This is the top of a round mobile robot: it carries a robot arm and whatever customers bolt on. Datum: its centre, front at −y. We build 100 a year.

- Arm foot at (0, −58): four M6 on a 100 circle, at 75 and 138 degrees to either side of the front; two 5 mm pins at (±45, −45); a cable way in the middle.
- Posts below, with M5 threads: (±225, ±10), (±10, 225), (±66, 0).
- A plastic rim below takes 3.5 mm tapping screws at (±116, −160) and (±148, 146). Its opening is 494 across.
- Six M4 threads for a later column, closed flush until then: (±66, −130), (±66, 134), (167, −59), (184, −59).
- Plenty of M4 threads for customers.

The arm weighs 125 N with its load and tips forward with 50 N m. Another 490 N may stand on top. Nothing may stick up where equipment goes.

What bends this plate is whatever stands ahead of the nearest posts. For the arm, 50 N m plus 125 N × 0.058 m makes 57 N m. I use 8 mm of 6061-T6. Over some 200 mm of width the stress is 57,000 / (200 × 8² / 6) = 27 MPa. If all of the other 490 N stands on the column's front threads, 130 mm ahead of the posts, it adds 64 N m and makes 57 MPa in all, where 6061-T6 yields at 240. The M6 threads get eight turns. The plate weighs about 4 kg.

It is a disc of 491 mm, 1.5 mm clear of the rim all round, cut by laser with a 30 mm cable way under the arm. The router then sinks the post screws in counterbores of 9.5 × 5 and the rim's in 8 × 3.5, so that no head stands up.

The column's six threads are countersunk, and flush screws close them. Another 20 M4 threads lie scattered for customers. The foot's two pin holes fix the arm's direction, which clearance holes round its screws would not.

The top edges are chamfered 0.3, and the threads and the two pin holes are masked for powder coating. The cable way's lower edge has a chamfer of 0.5, cut with the plate turned over: the arm's leads pass there without a bush, and could chafe on the sharp edge that the laser leaves.

The part in CadQuery (millimetres):

```python
"""Deck."""

import math
import cadquery as cq

ARM_AT = (0, -58)
CLEAR = {2: 2.4, 2.5: 2.9, 3: 3.4, 4: 4.5, 5: 5.5, 6: 6.6, 8: 9}
SUNK_HEAD = 2.24  # times the thread's diameter
EDGE_BREAK = 0.3  # on the edges of the top, which a hand meets
WAY_BREAK = 0.5  # on the cable way's lower edge, which the arm's leads pass
HEAD_SUNK = 0.04
FOOT_CIRCLE = 100
FOOT_SCREWS_AT = (75, 138, -138, -75)  # degrees from the front
FOOT_PINS, FOOT_PIN = ((-45, 13), (45, 13)), (5, 12)  # they locate the foot on the deck
DECK_D = 491
DECK_T = 8
DECK_POSTS = [*((x, y) for x in (-225, 225) for y in (-10, 10)), (-10, 225), (10, 225), (-66, 0), (66, 0)]
RIM_BOSSES = ((-116, -160), (116, -160), (-148, 146), (148, 146))
DECK_SCREWS = ((-66, -130), (66, -130), (-66, 134), (66, 134), (167, -59), (184, -59))  # bright and flush, they blank the threads for a column
DECK_M4 = ([(s * x, y) for s in (-1, 1) for x, y in ((182, 28), (152, -32), (101, 195), (222, 38), (120, 71), (120, -73), (119, 173))]
           + [(-191, 9), (-181, -31), (169, 21), (149, 26), (136, 31), (216, 69)])


def polar(r, degrees):
    return r * math.cos(math.radians(degrees)), r * math.sin(math.radians(degrees))


def foot_screws():
    return [polar(FOOT_CIRCLE / 2, a - 90) for a in FOOT_SCREWS_AT]


def at_arm(points):
    return [(x + ARM_AT[0], y + ARM_AT[1]) for x, y in points]


def deck_blank():
    return cq.Workplane("XY").circle(DECK_D / 2).moveTo(*ARM_AT).circle(30 / 2).extrude(DECK_T)


def make_deck():
    deck = deck_blank().faces("<Z").edges(cq.selectors.RadiusNthSelector(0)).chamfer(WAY_BREAK)
    deck = (
        deck.faces(">Z").workplane(origin=(0, 0, DECK_T))
        .pushPoints(DECK_POSTS).cboreHole(CLEAR[5], 9.5, 5)
        .pushPoints(RIM_BOSSES).cboreHole(4, 8, 3.5)
    )
    deck = deck.faces(">Z").edges().chamfer(EDGE_BREAK)
    return (
        deck.faces(">Z").workplane(origin=(0, 0, DECK_T))
        .pushPoints(DECK_SCREWS).cskHole(4, SUNK_HEAD * 4 + 2 * HEAD_SUNK, 90)
        .pushPoints(DECK_M4).cskHole(4, 4 + 2 * EDGE_BREAK, 90)
        .pushPoints(at_arm(foot_screws())).hole(6)
        .pushPoints(at_arm(FOOT_PINS)).hole(FOOT_PIN[0])
    )


result = make_deck()
```
